Part of a friction brake that keeps a hand-swung arm from drifting. The arm's hub turns; this piece stands still above it and presses a friction lining on the hub's top face.

Measured from the axis:
- the hub and the lining are 90 across, and the lining bears on the hub at a mean radius of about 40;
- a fixed spindle of 30 diameter comes up through the middle, with two flats 22 apart;
- disc springs press down on a circle of 40 diameter, with 2,500 N in all.

The piece must slide freely along the spindle as the lining wears, and pass 30 N m to it. Between the lining and the springs' seat there is 6 of height. Keep dust and drips off the joint beneath. It must come off for service. 300 a year.

The piece spreads a spring load from radius 20 out to radius 40 and takes the torque to the flats. A plain disc does both, so I laser-cut it from 6 mm S235 plate.

The opening weakens it most, so I check the section across its long way, 94 less 30.4. Half the spring load bends it with 1,250 × 0.64 × 20 = 16 N m, which gives about 42 MPa.

The opening is the spindle's own shape with 0.2 of play across the flats and 0.4 on the diameter. It slides as the lining wears but can't turn, so no separate key is needed. At 94 the disc overhangs the hub by 2 all round and sheds drips past the lining's edge.

CAD program (CadQuery, mm):

```python
"""Hub lid."""

import cadquery as cq

END_PLAY = 0.2
HUB_SEAL_TOP = (30, 72, 10)
SPINDLE_FLATS = 22
LID_D = 94
LID_T = 6
d = LID_D
thickness = LID_T

bore = (
    cq.Workplane("XY")
    .circle((HUB_SEAL_TOP[0] + 2 * END_PLAY) / 2)
    .extrude(thickness)
    .intersect(
        cq.Workplane("XY").rect(d, SPINDLE_FLATS + END_PLAY).extrude(thickness)
    )
)

result = cq.Workplane("XY").circle(d / 2).extrude(thickness).cut(bore)
```
